This is the lower half of a floor robot's drive gearbox; 200,000 a year. Origin: the output axis; z from the floor.

- Base: bearing boss 11.4 across on the origin, top at z 24.9. Three 5 mm bosses, bored 1.75, tops at 25.8, at (-23, 0), (34, 15.2), (50, -15.2). Their places scatter by about 0.3.
- 2 mm steel shafts turn in the case at (0, 0), (6, -10.4), (12, 0), (24, 0). Their gears' lower faces are at 27.2, 28.3, 32.5, 28.3; wheels are 18.7 across. The last two shafts end at 25.2 and must not drop out.
- Motor along x at z 34.2: 20.1 wide, 15.1 high, x 39 to 64, nose 6.1 across; at the rear a boss 6.1 across and 1.5 long, and terminals at y 6.6 and -6.6.
- Lid: meets the case at z 34.2, with 4.6 mm recesses 0.8 deep at (4, 14.6), (0, -25.3), (58, 14.6), (37, -14.6).
- Tooth force up to 9 N; shafts turn at 130 to 3,500 rpm.

Steel shafts turning in the case itself call for a bearing plastic, so I mould it in acetal and grease the 2.2 mm bores. The joint lies on the motor's axis, so the tub, the bores and the motor's cradle all pull straight from the mould. Posts rise to 0.15 mm under each gear.

Only one feature may centre the case. A ring hangs 2.5 mm round the bearing boss with 0.15 mm of gap. The feet have 5.8 mm recesses over the 5 mm bosses and 2.8 mm holes for ST2.2 screws, so scattered bosses can't fight the ring. Floors 1.2 mm thick close the bores of the two short shafts.

Walls are 1.6 mm with 1 degree of draft and rounded inside corners. A cross wall in front of the motor holds its nose, and a window in the end wall lets the terminals out. Four spigots, 4.4 across, enter the lid's recesses and line up the halves.

The part in CadQuery (millimetres):

```python
"""Gearbox case."""

import math
import cadquery as cq

WALL = 1.6
RIB = 1.2
DRAFT = 1
FINE = 0.6  # draft of ribs, bosses and bores
SHUT = 3  # lean of edges along which the mould's halves shut on each other
THIN_COVE = 0.7
ROOT = 0.4
PILOT = 1.75
COARSE = 2.8  # clearance hole where acetal meets ABS over a long way
BOSS = 5
EAR = 7.6
SPIGOT = 0.8  # a boss enters its ear so far
MODULE = 0.5
PINION = 12
WHEEL = 36
CENTRES = MODULE * (PINION + WHEEL) / 2
HUB = 4.4
SHAFT = 2
RUNNING = SHAFT + 0.2
OUTPUT_Z = 27.2
JOURNAL_BOSS = 11.4
BOX_Z = 25
MOTOR_Z = 34.2  # the motor's axis, and the split between case and lid
THIRD = (CENTRES * math.cos(math.radians(60)), -CENTRES * math.sin(math.radians(60)))
SECOND, FIRST = (CENTRES, 0), (2 * CENTRES, 0)
LOW_GEAR_Z, SECOND_Z, END_PLAY = 28.3, 32.5, 0.15  # lower ends of the gears
MOTOR_X = 39
LID_SCREWS = [(4, 14.6), (0, -25.3), (58, 14.6), (37, -14.6)]
BOX_FEET, FOOT_PLAY = [(-23, 0), (34, 15.2), (50, -15.2)], 0.8  # the pilot ring alone centres the case; its feet have room for the scatter of both mouldings
MOTOR_D = 20.1
MOTOR_L = 25
MOTOR_TAB_X = 6.6
MOTOR_BOSS = 6.1


def lean(height, draft=DRAFT):
    """How far a drafted face leans over that height."""
    return abs(height) * math.tan(math.radians(draft))


def outline(*corners):
    """A closed sketch through corners (x, y) or (x, y, radius)."""
    points = [corner[:2] for corner in corners]
    sketch = cq.Sketch().polygon(points + points[:1])
    for x, y, *radius in corners:
        if radius:
            sketch = sketch.vertices(cq.NearestToPointSelector((x, y, 0))).fillet(radius[0]).reset()
    return sketch


def drafted(sketch, z0, z1, draft=DRAFT):
    """Extrudes a sketch from z0 up or down to z1, narrowing as it goes."""
    return cq.Workplane("XY", origin=(0, 0, z0)).placeSketch(sketch).extrude(z1 - z0, taper=draft)


def block(width, length, z0, z1, draft=DRAFT):
    """A drafted block, width x length at z0."""
    return cq.Workplane("XY", origin=(0, 0, z0)).rect(width, length).extrude(z1 - z0, taper=draft)


def turned(*corners):
    """Revolves a profile of corners (r, z) or (r, z, radius) about z."""
    return cq.Workplane("XZ").placeSketch(outline(*corners)).revolve(360, (0, 0, 0), (0, 1, 0))


def peg(d, z0, z1, draft=FINE):
    """A round boss or hole, d across at z0, narrowing toward z1."""
    return turned((0, z0), (d / 2, z0), (d / 2 - lean(z1 - z0, draft), z1), (0, z1))


def bore(d, mouth, end, lead=0.3, draft=0):
    """A pin hole from its mouth to its end, with a lead-in."""
    step = math.copysign(lead, end - mouth)
    return turned((0, mouth), (d / 2 + lead, mouth), (d / 2, mouth + step), (d / 2 - lean(end - mouth, draft), end), (0, end))


def blend(r, z, radius, way=1):
    """The first corners of a turned profile whose wall at r blends into the face at z that it stands on (way 1) or hangs from (way -1)."""
    toe, sunk = r + radius + 0.1, z - 0.1 * way
    return [(toe, sunk), (toe, z), (r, z, radius)]


def post(d, foot, top, root=ROOT, draft=FINE):
    """A round post, standing or hanging, d across at its rounded root."""
    way = math.copysign(1, top - foot)
    return turned((0, foot - 0.1 * way), *blend(d / 2, foot, root, way), (d / 2 - lean(top - foot, draft), top), (0, top))


def gearbox_plan(grow):
    """The room round the gears and the motor, seen from above."""
    y, front, end = MOTOR_D / 2 + 0.25 + grow, THIRD[1] - 10.6 - grow, MOTOR_X + MOTOR_L + 0.15 + grow
    return outline((-11 - grow, y, 9 + grow), (-11 - grow, front, 7 + grow), (12.5 + grow / 3, front, 9 + grow), (30 + grow / 3, -y, 6), (end, -y, 1.1 + grow), (end, y, 1.1 + grow))


# a tub on the split at the motor's axis
floor = BOX_Z + WALL
case = (
    drafted(gearbox_plan(WALL), MOTOR_Z, BOX_Z)
    .faces("<Z").edges().fillet(THIN_COVE + WALL)
    .cut(drafted(gearbox_plan(0), MOTOR_Z, floor))
    .union(block(RIB + 0.1, MOTOR_D + 1, floor, MOTOR_Z).translate((MOTOR_X - 0.1 - RIB / 2, 0, 0)))
)
case = case.faces("+Z").faces("<Z").edges().fillet(THIN_COVE)

# cradle for the motor's front boss
case = case.cut(cq.Workplane("YZ", origin=(MOTOR_X - 2, 0, MOTOR_Z)).circle(MOTOR_BOSS / 2 + 0.05).extrude(4))

# the opening in the end wall, for the motor's terminals and its rear boss
case = case.cut(
    block(2 * MOTOR_L + 2, 2 * MOTOR_TAB_X + 3, MOTOR_Z, MOTOR_Z - 1.6, SHUT).translate((MOTOR_X + 2 * MOTOR_L, 0, 0))
).cut(
    cq.Workplane("YZ", origin=(MOTOR_X + MOTOR_L - 0.5, 0, MOTOR_Z)).circle(MOTOR_BOSS / 2 + 0.05).extrude(2 * MOTOR_L + 1)
)

for y in (-2.2, 2.2):  # webs out to the far foot
    case = case.union(block(8.6, RIB + 0.2, MOTOR_Z, BOX_Z, FINE).translate((BOX_FEET[0][0] + 7, y, 0)))

for x, y in BOX_FEET:
    seat = BOX_Z + SPIGOT
    case = (
        case.union(peg(EAR + 0.6, MOTOR_Z, BOX_Z, DRAFT).translate((x, y, 0)))
        .cut(peg(BOSS + 0.2, MOTOR_Z, seat + WALL).translate((x, y, 0)))
        .cut(peg(BOSS + FOOT_PLAY, BOX_Z, seat, 3).translate((x, y, 0)))
        .cut(peg(COARSE, seat, seat + WALL, 0).translate((x, y, 0)))
    )

for x, y in LID_SCREWS:
    case = (
        case.union(peg(BOSS + 1.6, MOTOR_Z, BOX_Z, DRAFT).translate((x, y, 0)))
        .union(peg(BOSS - 0.6, MOTOR_Z, MOTOR_Z + SPIGOT, 3).translate((x, y, 0)))
        .cut(bore(PILOT + 0.05, MOTOR_Z + SPIGOT, floor, draft=FINE).translate((x, y, 0)))
    )

r = JOURNAL_BOSS / 2 + 0.15  # pilot ring round the base's bearing boss
case = case.union(turned((r, BOX_Z), (r + 0.05, BOX_Z - 2), (r + 0.4, BOX_Z - 2.5), (r + 1.4, BOX_Z - 2.5), (r + 1.5, BOX_Z)))
case = case.edges(cq.selectors.BoxSelector((-1, -1, BOX_Z - 0.1), (1, 1, BOX_Z + 0.1))).fillet(ROOT)

for x, y in (FIRST, SECOND):
    case = case.union(post(HUB + 0.3, BOX_Z, BOX_Z - RIB).translate((x, y, 0)))  # closes the bore, so that the pin is captive

for (x, y), z in (((0, 0), OUTPUT_Z), (THIRD, LOW_GEAR_Z), (SECOND, SECOND_Z), (FIRST, LOW_GEAR_Z)):
    case = (
        case.union(post(HUB + 0.3, floor, z - END_PLAY, draft=DRAFT).translate((x, y, 0)))
        .cut(bore(RUNNING, z - END_PLAY, BOX_Z, 0.2).translate((x, y, 0)))
    )

result = case
```
